Switches outside a clamp cylinder sense a ring magnet that travels with the piston. Design what holds that magnet.

Start from the piston's flat face. The rod's shoulder lies 6 mm away, 18 mm across, and an 11.96 mm pilot joins the two. The piston screws up and clamps your part against the shoulder. The magnet lies against the piston: bonded ferrite, 39 mm outside, 30 mm inside, 4 mm thick. It is brittle and must not carry the clamping load.

On the shoulder's side a rubber ring, 34 mm across with a 17 mm bore, leans on your part. It passes on up to 1,257 N when the rod reaches the end of its stroke. The cylinder bore is 40 mm. Steel near the magnet would weaken its field outside. We build 3,000 a year.

The load has to pass the magnet by, so the holder is a hub with a flange. The hub is 4.2 mm long, 0.2 mm more than the magnet, so the piston bears on the hub and the magnet stays shut in but unloaded. At 29.6 mm across, the hub leaves 0.4 mm of play in the magnet's bore.

The flange fills the remaining 1.8 mm. It is 39 mm across, as wide as the magnet, clears the cylinder by 0.5 mm all round, and backs the whole rubber ring.

A 12 mm bore centres the holder on the pilot. Aluminium 6061-T6 isn't magnetic, so it doesn't draw the field inward as steel would. The piece is turned from bar, with 0.3 mm chamfers at the bore.

The model, in FreeCAD:

```python
"""Magnet holder."""

import FreeCAD as App
import Part
from FreeCAD import Vector

EDGE = 0.3
PILOT_D = 12
HOLDER_LENGTH = 6
MAGNET_D = 39
MAGNET_BORE = 30
MAGNET_THICK = 4
MAGNET_PLAY = 0.4
HUB_LENGTH = MAGNET_THICK + 0.2  # the piston bears on the hub, not on the magnet


def rims(piece, *places):
    """The round edges at each (diameter, height)."""
    rounds = [e for e in piece.Edges if isinstance(e.Curve, Part.Circle)]
    return [e for e in rounds for d, z in places if abs(e.Curve.Radius - d / 2) < 1e-3 and abs(e.Curve.Center.z - z) < 1e-3]


hub = MAGNET_BORE - MAGNET_PLAY
holder = Part.makeCylinder(hub / 2, HUB_LENGTH)
holder = holder.fuse(Part.makeCylinder(MAGNET_D / 2, HOLDER_LENGTH - HUB_LENGTH, Vector(0, 0, HUB_LENGTH)))
holder = holder.cut(Part.makeCylinder(PILOT_D / 2, HOLDER_LENGTH + 2, Vector(0, 0, -1))).removeSplitter()
holder = holder.makeChamfer(EDGE, rims(holder, (hub, 0), (MAGNET_D, HOLDER_LENGTH), (PILOT_D, 0), (PILOT_D, HOLDER_LENGTH)))

result = holder
Part.show(result)
```
